Two swivelling front wheels carry the nose of a robotic mower. This fork joins one wheel to its swivel stem. 60,000 a year.

Datum: stem axis and ground, in mm.
- Stem Ø8, upright, held fast in the fork. Its Ø13 head bears upward at z 63.
- The fork turns against a bush flange, Ø15, at z 76. Around it, the chassis post that holds the bush, Ø16.5, ends at z 77, and chassis ribs start at z 78.
- The wheel is Ø60 with a hub 23.8 wide. Its pin, Ø5, lies 16 behind the stem at z 30 and is held fast in the fork. The pin's head and clip stand 31.8 apart.
- A kerb pushes the wheel rearward with 320 N at z 30.
- It swivels without end in mud, wet grass and frost.

The kerb load decides the section. Under the crown it bends the fork with 320 × 33 = 10.6 N m. Two cheeks, 3.5 mm thick and about 31 mm deep, see only 9 MPa. The boss round the stem is tighter: if it carried the moment alone, 320 × 37 over its 292 mm³ would give 41 MPa. The crown, 4 mm thick, is the tightest place, since it passes the moment from boss to cheeks in twist. Each side takes half of 320 × 35, which over 0.31 × 31 × 4² mm³ gives 36 MPa of shear, as hard on the plastic as a pull of about 63 MPa. Glass-filled PA6, good for about 100 MPa when moist, carries that, and it moulds in one piece, split along the middle.

The stem is pressed into 13 mm of boss and crown, through a hole 0.08 mm under its nominal size. The boss ends at z 76 with about the width of the bush's flange, so it runs on the flange alone.

A gusset behind the boss braces it and takes the gate outside that running face.

The cheeks leave about 0.4 mm each side of the wheel's hub, and lean back to reach the pin.

The model, in build123d:

```python
"""Caster fork."""

import math
from build123d import *

SIDES = (-1, 1)  # left, right
DRAFT = 0.7
LEAD_IN = 0.5  # chamfer at the mouth of a seat
TRAIL = 16
CASTER_R = 30
STEM = 8
STEM_Z = 63
STEM_CLIP_Z = 108
CASTER_DROP = 6
CASTER_BOSS = (77, STEM_CLIP_Z - CASTER_DROP - 1)
CASTER_PIN, FORK_GAP, FORK_WALL = 5, 24, 3.5
FORK_GUSSET = 12  # reach of the gusset behind the fork's boss, which takes the gate outside the bush's flange


def tan(degrees):
    return math.tan(math.radians(degrees))


def both(points):
    """Points and their mirror images across y = 0, in order round an outline."""
    return [*points, *((x, -y, *rest) for x, y, *rest in reversed(points) if y)]


def oblong(length, width, radius, x=0):
    return both([(x - length / 2, width / 2, radius), (x + length / 2, width / 2, radius)])


def outline(corners, inset=0.0, z=0.0, plane=Plane.XY):
    """A face through corners (x, y, radius), drawn in by inset."""
    points = [Vector(c[0], c[1]) for c in corners]
    hand = math.copysign(1, sum(a.cross(b).Z for a, b in zip(points, points[1:] + points[:1])))
    runs = []
    for before, here, after, corner in zip(points[-1:] + points[:-1], points, points[1:] + points[:1], corners):
        a, b = (here - before).normalized(), (after - here).normalized()
        here += Vector(-a.Y - b.Y, a.X + b.X) * (hand * inset / (1 + a.dot(b))) + Vector(0, 0, z)
        if len(corner) > 2 and corner[2]:
            half = math.acos(a.dot(b)) / 2
            radius = corner[2] - inset * hand * math.copysign(1, a.cross(b).Z)
            reach = radius * math.tan(half)
            runs.append([here - a * reach, here + (b - a).normalized() * radius * (1 / math.cos(half) - 1), here + b * reach])
        else:
            runs.append([here])
    edges = []
    for run, following in zip(runs, runs[1:] + runs[:1]):
        edges += [Edge.make_three_point_arc(*run)] if len(run) > 1 else []
        edges.append(Edge.make_line(run[-1], following[0]))
    return plane.location * Face(Wire(edges))


def prism(corners, wide, narrow, inset=0.0, draft=DRAFT, plane=Plane.XY):
    """A drafted block over corners: full size at the height wide, drawn in toward the height narrow."""
    ends = [outline(corners, inset, wide, plane), outline(corners, inset + abs(narrow - wide) * tan(draft), narrow, plane)]
    return Solid.make_loft([end.outer_wire() for end in ends], ruled=True)


def bosses(places, d, tip, root, draft=DRAFT, mode=Mode.ADD, plane=Plane.XY):
    """Round bosses, d across at the height tip and wider toward root; subtracted, they are drafted pockets."""
    low, high = sorted((tip, root))
    radii = [d / 2 + abs(z - tip) * tan(draft) for z in (low, high)]
    with Locations(*(plane.location * Pos(p[0], p[1], (low + high) / 2) for p in places)):
        Cone(*radii, high - low, mode=mode) if draft else Cylinder(d / 2, high - low, mode=mode)


def holes(places, d, start, end, plane=Plane.XY):
    bosses(places, d, start, end, 0, Mode.SUBTRACT, plane)


def lead_ins(places, d, mouth, way, size=LEAD_IN, plane=Plane.XY):
    """Chamfers the mouths of holes; way is 1 where the holes run upward from there, and -1 where downward."""
    bosses(places, d - 0.2, mouth + way * (size + 0.1), mouth, 45, Mode.SUBTRACT, plane)


CENTRE = [(0, 0)]
ALONG_Y = Plane.XZ  # sketches in x and z, heights along -y
CROWN_Z = STEM_Z + 4


def fork_room(inset=0.0):
    return prism(oblong(90, FORK_GAP + 1, 0), CASTER_R - 12, STEM_Z + inset, -inset)


cheek = [(-11, CROWN_Z, 3), (-12, 56), (TRAIL - 12, CASTER_R - 8, 9), (TRAIL + 9.5, CASTER_R - 8, 9), (TRAIL + 3, CROWN_Z, 6)]
with BuildPart() as fork:
    add([prism(cheek, 0, s * 20, plane=Plane.XZ) for s in SIDES])
    add(prism(oblong(80, FORK_GAP + 1 + 2 * FORK_WALL, 0), CASTER_R - 12, CROWN_Z + 1), mode=Mode.INTERSECT)
    add(fork_room(), mode=Mode.SUBTRACT)
    bosses(CENTRE, STEM + 6.6, CASTER_BOSS[0] - 1, CROWN_Z - 1)
    gusset = [(STEM / 2 + 1, CROWN_Z - 1), (STEM / 2 + 1, CASTER_BOSS[0] - 1), (FORK_GUSSET, CASTER_BOSS[0] - 1), (FORK_GUSSET + 2, CROWN_Z - 1)]
    add(prism(gusset, -FORK_WALL / 2, FORK_WALL / 2, draft=0, plane=ALONG_Y))
    holes(CENTRE, STEM - 0.08, STEM_Z, CASTER_BOSS[0])
    lead_ins(CENTRE, STEM - 0.08, STEM_Z, 1)
    holes([(TRAIL, CASTER_R)], CASTER_PIN - 0.05, -20, 20, Plane.XZ)
    for s in SIDES:
        lead_ins([(TRAIL, CASTER_R)], CASTER_PIN - 0.05, s * (FORK_GAP / 2 + 0.5 + FORK_WALL), -s, 0.6, Plane.XZ)

result = fork.part
```
